A quadcopter's flight board carries the gyro and must not touch the frame rigidly while motors turn at up to 50,000 rpm. Each of its four corners needs a soft mount on an M2 stud that stands 10 mm out of a flat plate. The board is 1.2 mm thick at its corner holes, which are meant for a 3 mm neck. An M2 nut, 1.6 mm high and 4 mm across flats, closes the stack and must stay wholly on the stud. Owners fit and remove the board by hand. Yearly need: 2,000.

The stud leaves 10 − 1.6 = 8.4 mm below the nut. I make a silicone sleeve 8.2 mm tall, which the nut squeezes to 7.8 mm, so the stud ends 0.6 mm above the nut. The light squeeze keeps the rubber soft.

The board snaps into a groove 1.2 mm high with a 3 mm neck, between collars of 5.3 mm that hold it from both sides. Its underside then floats 4.3 mm above the plate, and about 4.1 mm once the nut is on: the board fills its groove, so the 0.4 mm squeeze is shared by the 7 mm of rubber below and above it, and 0.4 × 4.3 / 7 = 0.25 mm falls below. Further shallow grooves lie below and above. The 2 mm bore fits the stud closely, so the board cannot be pushed onto a sleeve that stands on its stud: the 3 mm hole leaves (3 − 2) / 2 = 0.5 mm round the stud, and the collar's wall is (5.3 − 2) / 2 = 1.65 mm thick. The owner first pulls the four loose sleeves through the board's holes by hand, while their empty bores let the collars fold. The board then slides onto the studs with its sleeves, and lifts off with them once the nuts are undone.

It is compression moulded round a core pin. The mould parts along the sleeve's axis, because the grooves would lock in a mould that opened endwise. The collars' outer rims are rounded 0.2 mm.

CAD program (CadQuery, mm):

```python
"""Board damper."""

import cadquery as cq

DAMPER_STEPS = [(5.3, 3.1), (4.8, 3.5), (5.3, 4.3), (3, 5.5), (5.3, 6.3), (4, 7.3), (5.4, 8.2)]
DAMPER_EDGE = 0.2
DAMPER_BORE = 2

section = cq.Workplane("XZ").moveTo(DAMPER_BORE / 2, 0)
below = 0
for diameter, top in DAMPER_STEPS:
    section = section.lineTo(diameter / 2, below).lineTo(diameter / 2, top)
    below = top

damper = (
    section.lineTo(DAMPER_BORE / 2, below)
    .close()
    .revolve(360, (0, 0, 0), (0, 1, 0))
    # rims of the wide collars
    .edges("%CIRCLE")
    .filter(lambda rim: rim.radius() > 2.6)
    .fillet(DAMPER_EDGE)
)

result = damper
```
